The base is the lower half of a kitchen scale's housing and carries everything inside. Datum: the load post's axis, heights from the table, front at -y.

- Outline 148 mm wide, y +76 to -129, bowed front. The cover's edge stops at height 12.3, 0.3 mm above the base's rim, and the rebate inside its wall reaches up to 14.2; its screw bosses end at (±25, 63.5), height 39, and (±25, -119), height 13.5.
- Four feet with M5 x 12 studs and 25 x 4 mm wheels, at (±60, 63.5) and (±60, -102).
- A steel plate, underside at 16, screwed at (±55, ±16). A hand on the pan's corner may press 80 N on one of these points and pull 55 N up at the opposite one.
- Four AA cells lying across at 15 mm pitch, centred on y -59, loaded from below, with sheet contacts 14.6 mm high at both ends: two terminals 10.6 mm wide and three bridges 25.6 mm wide, each with a 3.6 mm tag. The door is 71 x 73 x 1.8 mm. Two 8 mm tabs at x ±14 on its rear edge hook over the floor; in front, a springy latch 14 mm wide catches 5.4 mm beyond its edge.
- An adapter socket, 14.5 mm long and 9 mm wide, with a 13 x 1.5 mm flange 2.4 mm behind its face, in the right wall at y 38, underside at 12.
- Leads up to the cover, to be gripped: four of 0.8 mm from the load cell at (-45, -85), three of 1.2 mm from the supply at (45, -85).
- 50,000 a year; moulds without side cores.

Everything here has to draw straight up or down, so the battery bay, the contact slots and the screw wells are all cored from below. I mould it in ABS with 2.2 mm walls; floor ribs 1.2 mm thick and 3 mm high stiffen it without thick roots.

The steel plate stands on four cored bosses. If one takes 80 N, its ring of about 25 mm² sees 3.2 MPa. The rear case screws sit deep in hollow pillars, so that short screws reach the cover's bosses at height 39.

Plastic threads would wear as the feet are turned, so 13 mm bosses take brass inserts, pressed hot into 6.6 mm holes that run 1.5 mm deeper for the melt. Each contact drops into a 1 mm slot with a narrower mouth towards the cells, and its tag passes through the bay's roof. Ribs behind and beside the socket take the push of the plug. A thin lip round the rim locates the cover.

CAD program (FreeCAD, mm):

```python
"""Base."""

import math

import FreeCAD as App
import Part
from FreeCAD import Vector

WIDTH, BACK, FRONT = 148, 76, -129
NOSE_R, FRONT_R, BACK_R = 300, 12, 6.5  # in plan
BOTTOM = 4
SEAM = 12
BOTTOM_R = 4
DRAFT = 1
WALL, RIB, RIB_H, LIP = 2.2, 1.2, 3, 2.2
FLOOR = BOTTOM + WALL
FOOT_X = 60
FOOT_D = 25
STUD_D = 5
FOOT_YS = (-102, BACK - FOOT_D / 2)
FEET = [(s * FOOT_X, y) for y in FOOT_YS for s in (-1, 1)]
INSERT_HOLE = 6.6
INSERT_L = 6
FOOT_BOSS = 13
FOOT_BOSS_H = 9
CASE_X, CASE_ENDS = 25, [(-119, 13.5), (FOOT_YS[1], 39)]  # y, and the height at which pillar and boss meet
CASE_SCREWS = [(s * CASE_X, y, z) for y, z in CASE_ENDS for s in (-1, 1)]
BOSS_D = 6
PILOT_D = 2.3
CLEAR_D = 3.4
PILLAR_D = 10.4
WELL_D = 7
WEB = 2
SOCKET_FACE, SOCKET_Y, SOCKET_Z = 73.8, 38, SEAM
SOCKET_W, SOCKET_H, SOCKET_L, SOCKET_AXIS = 9, 10, 14.5, 5.5  # barrel socket for a 5.5 x 2.1 plug
SOCKET_NOSE = 2.4
FLANGE_T = 1.5
SOCKET_TAGS = [(-13.7, 0), (-7.7, 0), (-9.7, 4.7)]  # centre pin, sleeve, break contact
BACKSTOP_L = 16
CHEEK_L = 10
CHEEK_H = 3.5
SOCKET_RIB = 1.6
SOCKET_PLAY = 0.2
GRIP_X, GRIP_Y, GRIP_H, GRIP_SLITS = 45, -85, 7, {-1: 1.4, 1: 1}  # slits that pinch the load cell's and the supply's leads
PLATE_Z = 16
PLATE_SCREW_X, PLATE_SCREW_Y = 55, 16
PLATE_SCREWS = [(s * PLATE_SCREW_X, t * PLATE_SCREW_Y) for s in (-1, 1) for t in (-1, 1)]
BAY_Y = -59
BAY_L = 58
CELL_PITCH = 15
DOOR_T = 1.8
DOOR_RIM = 6.5
TAB_X = 14
TAB_W = 8
LATCH_W = 14
DISH_L = 9
DISH_H = 3
BAY_W, LEDGE = 4 * CELL_PITCH, BOTTOM + DOOR_T
DOOR_L, DOOR_W = BAY_L + 2 * DOOR_RIM, BAY_W + 2 * DOOR_RIM
TAB_SLOTS = [(s * TAB_X, BAY_Y + DOOR_W / 2) for s in (-1, 1)]
LATCH_REACH = 5.4
LATCH_SLOT_L = 8.4
TAB_SLOT_L = 4
LATCH_LEDGE = BAY_Y - DOOR_W / 2 - LATCH_REACH
LATCH_SLOT = (0, LATCH_LEDGE + LATCH_SLOT_L / 2)
ROOF = LEDGE + CELL_PITCH
CONTACT_W = 10.6
TAG_W = 3.6
BRIDGES, TERMINALS = [(-1, -1), (1, 0), (-1, 1)], [(1, -1.5), (1, 1.5)]  # the bay's end, and the place along it in cells
TAPER = math.tan(math.radians(DRAFT))


def block(x, y, z, width, length, height):
    """A box that stands on z, centred on x and y."""
    return Part.makeBox(width, length, height, Vector(x - width / 2, y - length / 2, z))


def drafted(x, y, z, width, length, height, draft):
    """A block whose sides lean in by draft degrees from its root."""
    wires = []
    for rise in (0, height):
        inset = rise * math.tan(math.radians(draft))
        a, b = width / 2 - inset, length / 2 - inset
        corners = ((-1, -1), (1, -1), (1, 1), (-1, 1), (-1, -1))
        wires.append(Part.makePolygon([Vector(x + s * a, y + t * b, z + rise) for s, t in corners]))
    return Part.makeLoft(wires, True, True)


def boss(x, y, z, d, h):
    """A drafted round, d across at its root."""
    return Part.makeCone(d / 2, d / 2 - h * TAPER, h, Vector(x, y, z))


def pilot(x, y, z, depth):
    """A cored hole for a 2.9 tapping screw."""
    return Part.makeCone(
        PILOT_D / 2, (PILOT_D - depth * TAPER) / 2, depth, Vector(x, y, z), Vector(0, 0, -1)
    )


def arc(x, y, z, r, start, end):
    return Part.makeCircle(r, Vector(x, y, z), Vector(0, 0, 1), start, end)


def outline(arcs):
    """A closed wire of anticlockwise arcs and the straight lines between them."""
    edges = []
    for this, following in zip(arcs, arcs[1:] + arcs[:1]):
        edges.append(this)
        start, end = this.Vertexes[-1].Point, following.Vertexes[0].Point
        if start.distanceToPoint(end) > 1e-6:
            edges.append(Part.makeLine(start, end))
    return Part.Wire(edges)


def slab(wire, height):
    return Part.Face(wire).extrude(Vector(0, 0, height))


def rounded(y, z, width, length, r):
    a, b = width / 2 - r, length / 2 - r
    return outline(
        [
            arc(a, y + b, z, r, 0, 90),
            arc(-a, y + b, z, r, 90, 180),
            arc(-a, y - b, z, r, 180, 270),
            arc(a, y - b, z, r, 270, 360),
        ]
    )


def plan(inset, z):
    """An outline with a straight back and a bowed front."""
    back_x, back_y = WIDTH / 2 - BACK_R, BACK - BACK_R
    front_x, nose_y = WIDTH / 2 - FRONT_R, FRONT + NOSE_R
    front_y = nose_y - math.sqrt((NOSE_R - FRONT_R) ** 2 - front_x**2)
    swing = math.degrees(math.asin(front_x / (NOSE_R - FRONT_R)))
    return outline(
        [
            arc(back_x, back_y, z, BACK_R - inset, 0, 90),
            arc(-back_x, back_y, z, BACK_R - inset, 90, 180),
            arc(-front_x, front_y, z, FRONT_R - inset, 180, 270 - swing),
            arc(0, nose_y, z, NOSE_R - inset, 270 - swing, 270 + swing),
            arc(front_x, front_y, z, FRONT_R - inset, 270 + swing, 360),
        ]
    )


def tub(inset):
    """The base's solid form, inset from its outside."""
    height = SEAM - BOTTOM - inset
    drawn_in = height * math.tan(math.radians(2 * DRAFT))
    solid = Part.makeLoft([plan(inset + drawn_in, BOTTOM + inset), plan(inset, SEAM)], True, True)
    edges = [e for e in solid.Edges if e.CenterOfMass.z < BOTTOM + inset + 0.01]
    return solid.makeFillet(BOTTOM_R - inset, edges)


def bay_core(points, length, width):
    """Cores of this size at the bay's roof, widening down to the bottom."""
    flare = 2 * (ROOF - BOTTOM) * math.tan(math.radians(DRAFT / 2))
    return [
        drafted(x, BAY_Y + y, BOTTOM, length + flare, width + flare, ROOF - BOTTOM, DRAFT / 2)
        for x, y in points
    ]


def base_hollows():
    """All that is cored out of the base from below."""
    cores = bay_core([(0, 0)], BAY_L - 2 * (1 + RIB), BAY_W)
    # the contacts' slots (extra 0), and narrower ones that reach into the bay
    for extra in (0, 2):
        for places, width in ((BRIDGES, CONTACT_W + CELL_PITCH), (TERMINALS, CONTACT_W)):
            points = [(end * (BAY_L - 1 - extra) / 2, at * CELL_PITCH) for end, at in places]
            cores += bay_core(points, 1 + extra, width + 0.4 - extra)
    # ribs that cradle each cell
    depth = 5
    narrowing = 2 * depth * TAPER
    cradles = [
        drafted(
            0,
            BAY_Y + i * CELL_PITCH,
            ROOF - depth,
            BAY_L - 12 - narrowing,
            RIB + 0.1 - narrowing,
            depth,
            -DRAFT,
        )
        for i in (-2, -1, 0, 1, 2)
    ]
    bay = cores[0].fuse(cores[1:]).cut(cradles)

    hollows = [
        block(end * (BAY_L - 1) / 2, BAY_Y + at * CELL_PITCH, ROOF, 1, TAG_W + 0.6, WEB)
        for end, at in BRIDGES + TERMINALS
    ]
    hollows.append(slab(rounded(BAY_Y, BOTTOM, DOOR_L + 0.4, DOOR_W + 0.4, 2.2), DOOR_T))
    for x, y in TAB_SLOTS:
        hollows.append(block(x, y + (0.2 - TAB_SLOT_L) / 2, BOTTOM, TAB_W + 1, TAB_SLOT_L + 0.2, WALL))
    hollows.append(block(*LATCH_SLOT, BOTTOM, LATCH_W + 2, LATCH_SLOT_L, WALL))
    # the finger's dish
    hollows.append(
        slab(rounded(LATCH_LEDGE - DISH_L / 2 + 1, BOTTOM, LATCH_W + 2, DISH_L + 2, 1), DISH_H)
    )
    for x, y, z in CASE_SCREWS:
        hollows.append(boss(x, y, BOTTOM, WELL_D, z - WEB - BOTTOM))
        hollows.append(Part.makeCylinder(CLEAR_D / 2, WEB, Vector(x, y, z - WEB)))
    for x, y in FEET:
        hollows.append(boss(x, y, BOTTOM, INSERT_HOLE, INSERT_L + 1.5))  # deeper than the insert, for the melt
        hollows.append(Part.makeCylinder(STUD_D / 2 + 0.2, FOOT_BOSS_H, Vector(x, y, BOTTOM)))
    return bay.fuse(hollows)


# ribs
ribs = [
    block(s * x, (BACK + FRONT) / 2, FLOOR, RIB, BACK - FRONT, RIB_H)
    for x in (CASE_X, PLATE_SCREW_X)
    for s in (-1, 1)
]
ribs += [
    block(0, y, FLOOR, WIDTH, RIB, RIB_H)
    for y in (*FOOT_YS, BAY_Y, PLATE_SCREW_Y, -PLATE_SCREW_Y)
]
base = ribs[0].fuse(ribs[1:]).common(slab(plan(WALL / 2, FLOOR), RIB_H))
base = base.fuse(tub(0).cut(tub(WALL)))
base = base.fuse(slab(plan(WALL / 2 + 0.2, SEAM), LIP).cut(slab(plan(WALL, SEAM), LIP)))

# the door's ledge and the bay
base = base.fuse(slab(rounded(BAY_Y, LEDGE, DOOR_L + 4, DOOR_W + 4, 4), WEB))
bay_l, bay_w = BAY_L + 2 * WALL, BAY_W + 2 * WALL
lean = (ROOF + WEB - LEDGE) * TAPER
base = base.fuse(
    Part.makeLoft(
        [
            rounded(BAY_Y, LEDGE, bay_l, bay_w, 2),
            rounded(BAY_Y, ROOF + WEB, bay_l - 2 * lean, bay_w - 2 * lean, 2 - lean),
        ],
        True,
        True,
    )
)
# the barb bears on the dish's roof
base = base.fuse(
    block(0, LATCH_LEDGE - (DISH_L + WEB) / 2, FLOOR, LATCH_W + 2 + 2 * WEB, DISH_L + WEB, DISH_H)
)
# the tabs bear on the floor's top
base = base.cut([block(x, y, FLOOR, TAB_W + 1, 2 * TAB_SLOT_L, WEB) for x, y in TAB_SLOTS])
base = base.cut(block(*LATCH_SLOT, FLOOR, LATCH_W + 2, LATCH_SLOT_L, WEB))

for x, y, z in CASE_SCREWS:
    base = base.fuse(boss(x, y, FLOOR, PILLAR_D, z - FLOOR))
for x, y in FEET:
    base = base.fuse(boss(x, y, FLOOR, FOOT_BOSS, FOOT_BOSS_H - WALL))
for x, y in PLATE_SCREWS:
    base = base.fuse(boss(x, y, FLOOR, BOSS_D + 0.4, PLATE_Z - FLOOR))
    base = base.cut(pilot(x, y, PLATE_Z, PLATE_Z - FLOOR))

# ribs behind, beside and under the socket
cheeks = [
    (behind, s * (SOCKET_W + SOCKET_PLAY + CHEEK_L) / 2)
    for behind in (SOCKET_NOSE + FLANGE_T + 1, SOCKET_L - 1)
    for s in (-1, 1)
]
for places, size, top in (
    ([(SOCKET_L + SOCKET_PLAY + BACKSTOP_L / 2, 0)], (BACKSTOP_L, SOCKET_RIB), SOCKET_AXIS),
    (cheeks, (SOCKET_RIB, CHEEK_L), CHEEK_H),
    ([(1 - SOCKET_TAGS[2][0], 0)], (SOCKET_RIB, 6), 0),
):
    for x, y in places:
        base = base.fuse(
            drafted(SOCKET_FACE - x, SOCKET_Y + y, FLOOR, *size, SOCKET_Z + top - FLOOR, DRAFT / 2)
        )
base = base.cut(block(SOCKET_FACE - 2, SOCKET_Y, SOCKET_Z, 4, SOCKET_W + 2 * SOCKET_PLAY, SOCKET_H))

for side, slit in GRIP_SLITS.items():
    base = base.fuse(drafted(side * GRIP_X, GRIP_Y, FLOOR, 9, 1.6, GRIP_H, DRAFT))
    base = base.cut(block(side * GRIP_X, GRIP_Y, FLOOR + RIB_H, slit, WEB, GRIP_H))

result = base.cut(base_hollows()).removeSplitter()
Part.show(result)
```
